- A white backpack with two jet lobes for a toddler's robot. It is fitted once and must stay on when a child pulls it rearward with 90 N.
- Datum: x from the centre plane, y rearward from the torso's seam, z above the floor.
- Seat: a recess 0.4 mm deep in the torso's sloping back, from z 66 to 102.6. It is 46 mm wide between z 87 and 96.5, and 67 mm near the foot.
- Holes in the seat, about 2.8 mm at its surface: (0, 97.5) and (±25.7, 80.8).
- Slots, mirrored: x 19.8 to 23, z 88 to 96, with a ledge outside it that faces forward at y 13; and x 9 to 17.5, z 66 to 69, with a ledge below it at y 32.
- Two nozzle caps, 12 × 6 mm, come through the lobes' ends from inside at x ±12.5, z 72.3.
- The head above comes down to z 105.
- 60,000 a year.

This is a hollow shell, open toward the torso, moulded in white ABS with 1.3 mm walls.

Screws would show or need access from inside a closed torso, so it snaps on. Four strips of the rim run on into the slots and end in barbs with a lead-in. Each barb overlaps its ledge by 0.5 mm. Together they are about 27 mm wide, so 90 N presses on 13 mm², about 7 MPa. The barbs' holding faces are square to the pull, so it does not cam them out.

The hooks only need to hold rearward. Three pegs, 2.4 mm across at the seat's surface, stand in the holes with about 0.2 mm of play all round. A sideways knock meets the two upper strips first, which have only about 0.1 mm to their slots' outer edges; they give a little, and then the rim and the pegs take the rest.

The rim follows the seat with 0.15 to 0.35 mm of play, since it narrows rearward with 0.6 degrees of draft. Its corners are rounded to 2.2 mm and the outer edge to 1.2 mm for small hands. The wings are trimmed where they would run out to a knife edge on the torso. Two slots in the slanted lobe ends, 0.05 mm larger all round than the caps, let the nozzles through from inside.

The part in CadQuery (millimetres):

```python
"""Backpack."""

import math
import cadquery as cq

DRAFT = 1
LONG_DRAFT = 0.6
FAR = 200
PACK_SIDE, PACK_FOOT, PACK_SUNK, PACK_WALL, PACK_BARB, PACK_CORNER, PACK_EDGE = 23, 66, 0.4, 1.3, 0.5, 2.2, 1.2
PACK_SEAT = [(0, 99.5), (4, 102.6), (17, 102.6), (21, 100), (PACK_SIDE, 96.5), (PACK_SIDE, 87), (31, 80.5), (33.3, 67.5), (25, 67.3), (22, PACK_FOOT), (6, PACK_FOOT), (2.5, 68.5), (2.5, 72), (0, 73)]
PACK_HOLES, PACK_HOLE = [(0, 97.5), (25.7, 80.8), (-25.7, 80.8)], 2.4
PACK_SLOTS = [((PACK_SIDE - 3.2, PACK_SIDE), (88, 96), 13), ((9, 17.5), (PACK_FOOT, PACK_FOOT + 3), 32)]  # x, z, and the y of the ledge that its hook snaps behind
PACK_END = [(41, 66.3), (49, 77.5)]
NOZZLE_X = 12.5
NOZZLE_Z = 72.3
NOZZLE = (12, 6)
TORSO = [
    [(0, -39, 60), (0, -38.5, 67), (0, -36.5, 79), (0, -33, 91), (0, -26, 101), (0, -19, 106), (0, -13, 109)],
    [(17, -38.5, 60), (17, -38, 67), (15.5, -35.5, 79), (15, -32, 91), (13, -25, 101), (10, -18, 106), (7, -12, 109)],
    [(31.5, -30.5, 60), (31.5, -30, 67), (29.5, -26.5, 79), (26, -23, 91), (22.5, -18, 101), (19, -14, 106), (14, -9, 109)],
    [(37.5, -13, 60), (37.5, -13, 67), (35.5, -12, 79), (31, -11, 91), (27.5, -9, 101), (24, -7, 106), (19, -5, 109)],
    [(39, 0, 60), (39, 0, 67), (37, 0, 79), (32.5, 0, 91), (29, 0, 101), (25.5, 0, 106), (20, 0, 109)],
    [(37.5, 13, 60), (37.5, 13, 67), (35.5, 12, 79), (31, 11, 91), (27.5, 9, 101), (24, 7, 106), (19, 5, 109)],
    [(31.5, 29.5, 60), (31, 29, 67), (28.5, 27.5, 79), (24.5, 23.5, 91), (21, 17.5, 101), (18, 14, 106), (14, 9, 109)],
    [(17, 38.5, 60), (16.5, 38, 67), (15, 35, 79), (13, 28.5, 91), (10.5, 22, 101), (9, 17.5, 106), (7, 12, 109)],
    [(0, 40.5, 60), (0, 40, 67), (0, 37.5, 79), (0, 30.5, 91), (0, 24.5, 101), (0, 19, 106), (0, 13, 109)],
]
PACK = [  # two lobes and their wings; the torso and the outline of the seat trim them
    [(0, 0, 61), (0, 0, 75), (0, 0, 87), (0, 0, 97), (0, 0, 103), (0, 0, 107)],
    [(36, 0, 61), (36, 0, 75), (33, 0, 87), (30, 0, 97), (27, 0, 103), (25, 0, 107)],
    [(39, 19, 61), (38.5, 18, 75), (35, 14, 87), (31, 10, 97), (28, 8, 103), (26, 6, 107)],
    [(32, 30, 61), (31.5, 30, 75), (29, 25, 87), (27, 19, 97), (25, 14.5, 103), (23, 11, 107)],
    [(25, 36, 61), (24.5, 36.5, 75), (24, 31, 87), (23, 24.5, 97), (22, 19, 103), (20, 14, 107)],
    [(20.5, 50, 61), (20.5, 50, 75), (19.5, 44, 87), (18, 34.5, 97), (17, 25, 103), (16, 17, 107)],
    [(11.5, 54, 61), (11.5, 54, 75), (11, 48.5, 87), (10.5, 39, 97), (10, 28.5, 103), (10, 19, 107)],
    [(4, 51, 61), (4, 51, 75), (4, 45, 87), (4, 36.5, 97), (4, 27.5, 103), (4, 19, 107)],
    [(0, 46, 61), (0, 45, 75), (0, 39.5, 87), (0, 32, 97), (0, 25, 103), (0, 18, 107)],
]


def blend(cage, steps=3, closed=False):
    """Points on the cubic B-spline of a row of control points; it never overshoots them, so draft in the cage is draft on the skin."""
    ends = [cage[-1], *cage, *cage[:2]] if closed else [[2 * a - b for a, b in zip(cage[0], cage[1])], *cage, [2 * a - b for a, b in zip(cage[-1], cage[-2])], cage[-1]]
    points = []
    for k in range(len(cage) * steps if closed else (len(cage) - 1) * steps + 1):
        i, t = k // steps, k % steps / steps
        weights = ((1 - t) ** 3, 3 * t**3 - 6 * t * t + 4, -3 * t**3 + 3 * t * t + 3 * t + 1, t**3)
        points.append(tuple(sum(w * v for w, v in zip(weights, column)) / 6 for column in zip(*ends[i:i + 4])))
    return points


def sections(cage, around=3, along=3):
    """Closed sections round a cage and its mirror image."""
    ribs = [blend(rib, along) for rib in cage]
    ribs += [[(-x, y, z) for x, y, z in rib] for rib in ribs[-2:0:-1]]
    return [[cq.Vector(*p) for p in blend(ring, around, closed=True)] for ring in zip(*ribs)]


def sculpt(rings, depth=0):
    """The solid lofted through closed sections; with depth, its skin lies that much further in."""
    middle = [sum(ring, cq.Vector()) / len(ring) for ring in rings]
    turning = [sum(((a - m).cross(b - m) for a, b in zip(ring, ring[1:] + ring[:1])), cq.Vector()).normalized() for ring, m in zip(rings, middle)]
    half, last, wires = len(rings) // 2, len(rings) - 1, []
    hand = math.copysign(1, turning[half].dot(middle[half + 1] - middle[half - 1]))
    for i, ring in enumerate(rings):
        before, after = rings[max(i - 1, 0)], rings[min(i + 1, last)]
        points = [p - (ring[(j + 1) % len(ring)] - ring[j - 1]).cross(after[j] - before[j]).normalized() * (hand * depth) for j, p in enumerate(ring)]
        if i in (0, last):  # the ends are flat
            centre = sum(points, cq.Vector()) / len(points)
            points = [p - turning[i] * (p - centre).dot(turning[i]) for p in points]
        spline = cq.Edge.makeSpline(points, periodic=True, parameters=list(range(len(points) + 1)))
        wires.append(cq.Wire.assembleEdges([spline]))
    return cq.Workplane(obj=cq.Solid.makeLoft(wires))


def flipped(points):
    """The other half of a symmetric outline, in the order that continues it."""
    return [(-u, v) for u, v in points[::-1] if u]


def block(x, y, z):
    """A rib between limits that thickens toward +y by its draft."""
    height = y[1] - y[0]
    wider = 2 * height * slope(LONG_DRAFT)
    return (
        cq.Workplane("XZ", origin=(sum(x) / 2, y[1], sum(z) / 2))
        .rect(abs(x[1] - x[0]) + wider, abs(z[1] - z[0]) + wider)
        .extrude(height, taper=LONG_DRAFT)
    )


def rod(d, x, z, start, end):
    """A round pin or hole along y, d across at its start, that widens toward its end by its draft."""
    height = end - start
    return cq.Solid.makeCone(d / 2, d / 2 + height * slope(DRAFT), height, cq.Vector(x, start, z), cq.Vector(0, 1, 0))


def slope(degrees):
    return math.tan(math.radians(degrees))


def on_skin(solid, x, z):
    """The y where a line from behind first meets a skin."""
    inside = cq.Edge.makeLine(cq.Vector(x, 0, z), cq.Vector(x, FAR, z)).intersect(solid)
    return max(v.Y for v in inside.Vertices())


def torso_skin(depth=0):
    return sculpt(sections(TORSO[::-1]), depth)


def pack_outline(depth, y):
    """A line that far inside the backpack's seat, at y."""
    corners = [cq.Vector(u, v, 0) for u, v in PACK_SEAT + flipped(PACK_SEAT)]
    seat = cq.Wire.makePolygon(corners, close=True)
    seat = seat.fillet2D(PACK_CORNER, seat.Vertices())
    return seat.offset2D(-depth)[0].moved(cq.Location(cq.Vector(0, y, 0), cq.Vector(1, 0, 0), 90))


def pack_rim(depth=0):
    """The seat's outline, drawn out rearward with draft, or a skin that far inside it."""
    front = pack_outline(0.05 + depth, 9)
    rear = pack_outline(0.05 + depth + 48 * slope(LONG_DRAFT), 9 + 48)
    return cq.Workplane(obj=cq.Solid.makeLoft([front, rear], True))


def before_end(depth=0):
    """All that lies so far inside the slanted end of the backpack's lobes."""
    low, high = (cq.Vector(*p) for p in PACK_END)
    along = high - low
    inward = cq.Vector(-along.y, along.x, 0).normalized() * depth
    low, high = low + inward - along * 2, high + inward + along * 3
    return (
        cq.Workplane("YZ")
        .polyline([(low.x, low.y), (high.x, high.y), (0, high.y), (0, low.y)])
        .close()
        .extrude(60, both=True)
    )


def pack_skin(depth=0):
    solid = sculpt(sections(PACK), depth).intersect(before_end(depth)).intersect(pack_rim(depth)).solids()
    if depth:
        return solid
    return solid.faces("%BSPLINE").sort(lambda face: face.Area())[-1].edges().fillet(PACK_EDGE)


def pack_hooks(side):
    """Two strips of the rim run on into their slots, and end in a barb with a lead-in."""
    (_, flank_z, flank_y), (foot_x, _, foot_y) = PACK_SLOTS
    wall = pack_rim().cut(pack_rim(PACK_WALL))
    barb = lambda ledge: [(-0.9, ledge - 0.1), (PACK_BARB, ledge - 0.1), (PACK_BARB, ledge - 0.7), (-0.6, ledge - 2.8), (-0.9, ledge - 2.8)]  # outward from the slot's edge, y
    across = (flank_z[0] + 0.5, flank_z[1] - 0.5)
    flank = (
        block((side * 18, side * 26), (flank_y - 2.8, 27), across)
        .intersect(wall)
        .intersect(sculpt(sections(PACK), PACK_WALL / 2))
    )
    flank_barb = (
        cq.Workplane("XY", origin=(0, 0, across[0] + 0.3))
        .polyline([(side * (PACK_SIDE + out), y) for out, y in barb(flank_y)])
        .close()
        .extrude(across[1] - across[0] - 0.6)
    )
    across = (side * (foot_x[0] + 0.5), side * (foot_x[1] - 0.5))
    foot = block(across, (foot_y - 2.8, 39.5), (PACK_FOOT - 2, PACK_FOOT + 4)).intersect(wall)
    foot_barb = (
        cq.Workplane("YZ", origin=(across[0] + 0.3 * side, 0, 0))
        .polyline([(y, PACK_FOOT - out) for out, y in barb(foot_y)])
        .close()
        .extrude(across[1] - across[0] - 0.6 * side)
    )
    return flank.add(flank_barb).add(foot).add(foot_barb)


def wing_edge(side):
    """What is taken off a wing where it would run out to a knife edge on the torso."""
    return (
        cq.Workplane("YZ", origin=(side * 28, 0, 0))
        .polyline([(0, 60), (24.4, 60), (19.8, 85), (0, 85)])
        .close()
        .extrude(side * 32)
    )


bosses = cq.Workplane().newObject([rod(PACK_HOLE + 0.7, x, z, 20, 50) for x, z in PACK_HOLES])
torso = torso_skin().val()
tips = [(x, on_skin(torso, x, z), z) for x, z in PACK_HOLES]
pegs = cq.Workplane().newObject([rod(PACK_HOLE - 0.1, x, z, y - 3, y + 1) for x, y, z in tips])
nozzles = (
    cq.Workplane("XZ", origin=(0, 39, 0))
    .pushPoints([(NOZZLE_X, NOZZLE_Z), (-NOZZLE_X, NOZZLE_Z)])
    .slot2D(NOZZLE[0] + 0.1, NOZZLE[1] + 0.1)
    .extrude(-16)
)

result = (
    pack_skin()
    .cut(pack_skin(PACK_WALL).cut(bosses))
    .cut(torso_skin(PACK_SUNK - 0.05).add(wing_edge(1)).add(wing_edge(-1)))
    .union(pegs)
    .union(pack_hooks(1).add(pack_hooks(-1)))
    .cut(nozzles)
)
```
